Three carbon springs in a prosthetic foot are held by a screw from above. This part receives the screw from below and keeps the springs in line.

- Datum: the lowest spring's underside, on the screw's axis, with up positive.
- The stack is 14.5 mm thick, with 9.3 mm holes. At the datum the hole has a 0.4 mm lead-in at 45°, which opens it to 10.1 mm. A washer lies on top and must press on carbon only.
- Screw: M6 × 20, its tip 1.3 mm below the datum.
- The floor is 4.4 mm below the datum point. The underside falls 11° towards the toe. No metal may touch the floor when the foot is unloaded.
- A spanner must hold it from the side while the screw is tightened.
- Clamp force 6.7 kN; the heel's prying is estimated at 4.7 kN at ultimate load. It also takes the shear between the springs.
- Wet with sweat, against carbon.
- 3,000 a year.

The sleeve is 9 mm across, a close fit in the 9.3 mm holes, and takes the shear on a smooth wall. It is 13.5 mm long and stops 1 mm below the top of the stack, so the washer clamps carbon.

The flange is 20 mm across with two flats at 17 mm. It presses on about 213 mm², or 31 MPa at 6.7 kN. Floor room is short, so it is a low cone: 2 mm thick at the middle and 1.2 mm at the rim. On the 11° slope its lowest edge clears the floor by 1.4 mm.

The M6 thread runs right through, and the screw's tip stays inside the flange. A 0.5 mm radius eases the corner between sleeve and flange.

It is turned from Ti-6Al-4V bar, with the flats milled afterwards. Titanium stays sound against wet carbon, where a plain steel would rust.

The model, in build123d:

```python
"""Sleeve nut."""

from build123d import *

SCREW_D = 6
SLEEVE_D, SLEEVE_L, SLEEVE_ROOT_R = 9, 13.5, 0.5  # the nut's sleeve lines up the springs and takes their shear
FLANGE_D, FLANGE_FLATS = 20, 17         # it lies on the lowest spring's underside; the spanner's flats stand to the sides
FLANGE_T, FLANGE_RIM, FLANGE_CROWN_D = 2, 1.2, 11 # a low cone, which stays off the floor
LEAD_IN = 0.4


def from_below(plane):
    return plane.location * Rot(180, 0, 0)


with BuildPart() as nut:
    with BuildSketch(Plane.XZ) as section:
        Polygon((0, -FLANGE_T), (FLANGE_CROWN_D / 2, -FLANGE_T), (FLANGE_D / 2, -FLANGE_RIM), (FLANGE_D / 2, 0),
                (SLEEVE_D / 2, 0), (SLEEVE_D / 2, SLEEVE_L), (0, SLEEVE_L), align=None)
        fillet(section.vertices().sort_by_distance((SLEEVE_D / 2, 0))[0], SLEEVE_ROOT_R)
    revolve(axis=Axis.Z)
    chamfer(nut.edges().sort_by(Axis.Z)[-1], LEAD_IN)
    Box(2 * FLANGE_D, FLANGE_FLATS, 2 * SLEEVE_L, mode=Mode.INTERSECT)
    with Locations((0, 0, SLEEVE_L), from_below(Plane.XY.offset(-FLANGE_T))):
        CounterSinkHole(SCREW_D / 2, SCREW_D / 2 + LEAD_IN, SLEEVE_L, 90)

result = nut.part
```
